This plate closes the top of a 100 mm round air gripper and holds its three sliding jaws down. Measure from the centre of the body's top face, with jaw 1 at 0° and the others at 120° and 240°.

- Jaw feet: 21.92 mm wide, 0.07 mm below the face, sliding 10 mm radially
- Jaw pads: 14 mm wide, rising 7 mm above the face; inner end at radius 20.5 closed; root radii 0.8 mm on the flanks, 2.3 mm at the inner end
- Six pin inserts, tops 0.02 mm below the face, 15.5 mm to each side of the jaw line at radius 22.5; each pushes up with 605 N, or 1,815 N if one jaw takes all
- Nine countersunk M6 screws: radius 42, 24° beside each jaw; radius 20, midway between jaws
- Access from above to M6 mounting screws at radius 45, 60/180/300°
- Access from above to two grooves for 4 mm round magnetic switches, at 42° and 318°: up to 6.2 mm wide, from radius 41.4 out to the rim
- Per jaw: 1,350 N upward, 58.5 N m
- Indoors, greased, IP40; 500 a year

The jaws rub on the underside while they pull on it, so the plate must be hard, flat and stiff. I take 420 stainless: a laser-cut blank, milled, hardened, ground flat and blackened.

- At 5.5 mm thick it stays 1.5 mm below the finger faces.
- Windows 14.6 mm wide leave 0.3 mm on each side of the pads.
- Under the windows, 1 mm chamfers on the flanks and 1.8 mm ones round the inner ends clear the pads' root radii. Past the end chamfer, the flat underside starts 8.3 mm from the jaw's middle and laps 2.7 mm over each shoulder, so it bears only on the flat of the foot.
- Three cut-outs reach in to radius 39 and free the mounting screws: two wide and one narrow. The wide ones free the switch grooves too.
- The plate stays whole over the inserts, since it is all that holds them down.

The part in CadQuery (millimetres):

```python
"""Cover."""

from math import cos, radians, sin
import cadquery as cq

JAW_ANGLES = (0, 120, 240)
MOUNT_ANGLES = (60, 180, 300)
BODY_D = 100
MOUNT_R = 45
RECESS_W = 12
COVER_D, COVER_T, COVER_CHAMFER, SEAM = 99.6, 5.5, 1.2, 0.4
WINDOW_W, WINDOW_END_R, WINDOW_CORNER = 14.6, 17.5, 3
FLANK_UNDERCUT = 1  # a chamfer under each window's flanks, past the unground root of the jaw's pads
END_UNDERCUT, END_UNDERCUT_L = 1.8, 10  # a wider one under each window's end, for the blend of the closed jaw
SCALLOP_ANGLES, SCALLOP_HALF, NOTCH_ANGLE = (60, 300), 23.2, 180
OUTER_SCREW_R, OUTER_SCREW_ANGLE, INNER_SCREW_R = 42, 24, 20
M6_CLEAR = 6.6
SINK_D = 12.1


def polar(radius, angle):
    return radius * cos(radians(angle)), radius * sin(radians(angle))


def turned(tool, angles):
    return tool.newObject([tool.val().rotate(cq.Vector(0, 0, 0), cq.Vector(0, 0, 1), a) for a in angles])


def rounded_block(start, length, width, corner, height, taper=0):
    outline = cq.Sketch().rect(length, width).vertices().fillet(corner)
    return cq.Workplane("XY").center(start + length / 2, 0).placeSketch(outline).extrude(height, taper=taper)


SCREW_PLACES = [polar(OUTER_SCREW_R, a + side * OUTER_SCREW_ANGLE) for a in JAW_ANGLES for side in (-1, 1)]
SCREW_PLACES += [polar(INNER_SCREW_R, a) for a in MOUNT_ANGLES]

inner = MOUNT_R - RECESS_W / 2
scallop = (
    cq.Workplane("XY")
    .moveTo(*polar(inner, -SCALLOP_HALF))
    .threePointArc((inner, 0), polar(inner, SCALLOP_HALF))
    .lineTo(*polar(BODY_D, SCALLOP_HALF))
    .lineTo(*polar(BODY_D, -SCALLOP_HALF))
    .close()
    .extrude(COVER_T)
    .edges("|Z")
    .edges("<X")
    .fillet(RECESS_W / 2)
)
window = rounded_block(WINDOW_END_R, BODY_D / 2, WINDOW_W, WINDOW_CORNER, COVER_T)
notch = cq.Workplane("XY").center(MOUNT_R + RECESS_W / 2, 0).slot2D(2 * RECESS_W, RECESS_W).extrude(COVER_T)

cover = (
    cq.Workplane("XY")
    .circle(COVER_D / 2)
    .extrude(COVER_T)
    .faces(">Z")
    .edges()
    .chamfer(COVER_CHAMFER)
    .cut(turned(window, JAW_ANGLES))
    .cut(turned(notch, [NOTCH_ANGLE]))
    .cut(turned(scallop, SCALLOP_ANGLES))
)
# The lower edge shows as a seam
cover = cover.faces("<Z").edges().chamfer(SEAM)
# Undercuts round the windows, so that the cover bears only on the ground faces of the jaws
for undercut, length in ((END_UNDERCUT, END_UNDERCUT_L), (FLANK_UNDERCUT, BODY_D / 2)):
    tool = rounded_block(
        WINDOW_END_R - undercut, length, WINDOW_W + 2 * undercut, WINDOW_CORNER + undercut, undercut, taper=45
    )
    cover = cover.cut(turned(tool, JAW_ANGLES))

result = (
    cover.faces(">Z")
    .workplane(origin=(0, 0, COVER_T))
    .pushPoints(SCREW_PLACES)
    .cskHole(M6_CLEAR, SINK_D, 90)
)
```
